This cover closes a percolator pot, throws the rising coffee back down, and must stay on by itself while the pot is tipped to 97 degrees, yet lift straight off. Its datum is the top of a steel ring, 98.7 mm inside and 109 mm outside, on which it rests. A riser tube ends 11.4 mm above the datum on the axis. A loose strainer cover, 93 mm across with an 88 mm dish, has its top 24.9 mm below; in pouring it may lift no more than 3 mm, and drips should land in its dish. A wire loop with feet 13 mm apart is welded on top. There is room up to 34 mm above the datum and 130 mm across. Steam inside, fire outside; 50,000 a year.

The lid holds itself by jamming. Its skirt is 97.2 mm across, 97.7 mm once enamelled, so in the 98.7 mm ring it can tilt only about 8 degrees (arccos 97.7/98.7). Its high side has then risen 14 mm. The skirt is 23 mm deep, so it is still in the ring. Lifted straight, it slides out freely; at 97 degrees of tip only friction stops it from sliding out the same way, so this needs a pouring test.

The skirt's lower edge turns inward to an 86 mm opening. With the lid seated, it stops the strainer cover after less than 2 mm of lift, and it drips inside the 88 mm dish when the two are centred. A lid jammed askew allows more lift, which a pouring test must judge.

The dome is 28.5 mm high, which leaves about 16 mm above the riser tube. The rounded brim is 109 mm across and rests on the ring.

The material is 0.6 mm DC01EK, the enamelling grade of DC01 steel, enamelled after the loop is welded on. Since the skirt draws in under the brim, the lid is spun on a split mandrel.

CAD program (CadQuery, mm):

```python
"""Lid."""

from math import acos, cos, degrees, radians, sin, tan
import cadquery as cq

SHEET = 0.6
LID_R, LID_H, DOME_R, COVE_R = 54.5, 28.5, 52, 8
BRIM_H, BRIM_SLOPE, BRIM_TOP_R, BRIM_LOW_R = 10.5, 7, 5.5, 3
SKIRT_R, SKIRT_H, SKIRT_BEND_R = 48.6, 23, 0.8  # so deep that the lid lifts straight out, but cannot topple out in pouring
SKIRT_LIP_R, SKIRT_CORNER = 43, 1.5  # its turned-in edge keeps the strainer cover down and drips into its dish


def lid_arcs(depth):
    """The lid's arcs at a depth below its outside, from dome to turned-in edge: start, middle and end of each."""
    slope = radians(BRIM_SLOPE)
    turn = degrees(acos((DOME_R + COVE_R * cos(slope) - LID_H + BRIM_H) / (DOME_R + COVE_R)))
    cove_x = (DOME_R + COVE_R) * sin(radians(turn))
    cove_end = cove_x - COVE_R * sin(slope)
    brim_x = LID_R - BRIM_TOP_R
    brim_z = BRIM_H - (brim_x - cove_end) * tan(slope) - BRIM_TOP_R / cos(slope)

    # centre, radius (negative where the outside is hollow), start and end angle
    bends = [
        (0, LID_H - DOME_R, DOME_R, 90, 90 - turn),
        (cove_x, BRIM_H + COVE_R * cos(slope), -COVE_R, 270 - turn, 270 - BRIM_SLOPE),
        (brim_x, brim_z, BRIM_TOP_R, 90 - BRIM_SLOPE, 0),
        (LID_R - BRIM_LOW_R, BRIM_LOW_R, BRIM_LOW_R, 0, -90),
        (SKIRT_R + SKIRT_BEND_R, -SKIRT_BEND_R, -SKIRT_BEND_R, 90, 180),
        (SKIRT_R - SKIRT_CORNER, SKIRT_CORNER - SKIRT_H, SKIRT_CORNER, 0, -90),
    ]
    arcs = []
    for x, z, radius, start, end in bends:
        r = abs(radius - depth)
        arcs.append([(x + r * cos(radians(a)), z + r * sin(radians(a))) for a in (start, (start + end) / 2, end)])
    return arcs


dome, cove, *corners = lid_arcs(0)
inner_dome, inner_cove, *inner_corners = lid_arcs(SHEET)

# the outside, from the top of the dome down to the turned-in edge
section = (
    cq.Workplane("XZ")
    .moveTo(*dome[0])
    .threePointArc(dome[1], dome[2])
    .threePointArc(cove[1], cove[2])
)
for start, middle, end in corners:
    section = section.lineTo(*start).threePointArc(middle, end)
section = section.lineTo(SKIRT_LIP_R, -SKIRT_H).lineTo(SKIRT_LIP_R, SHEET - SKIRT_H)

# and back up along the inside
for start, middle, end in reversed(inner_corners):
    section = section.lineTo(*end).threePointArc(middle, start)
section = (
    section.lineTo(*inner_cove[2])
    .threePointArc(inner_cove[1], inner_cove[0])
    .threePointArc(inner_dome[1], inner_dome[0])
    .close()
)

result = section.revolve(360, (0, 0, 0), (0, 1, 0))
```
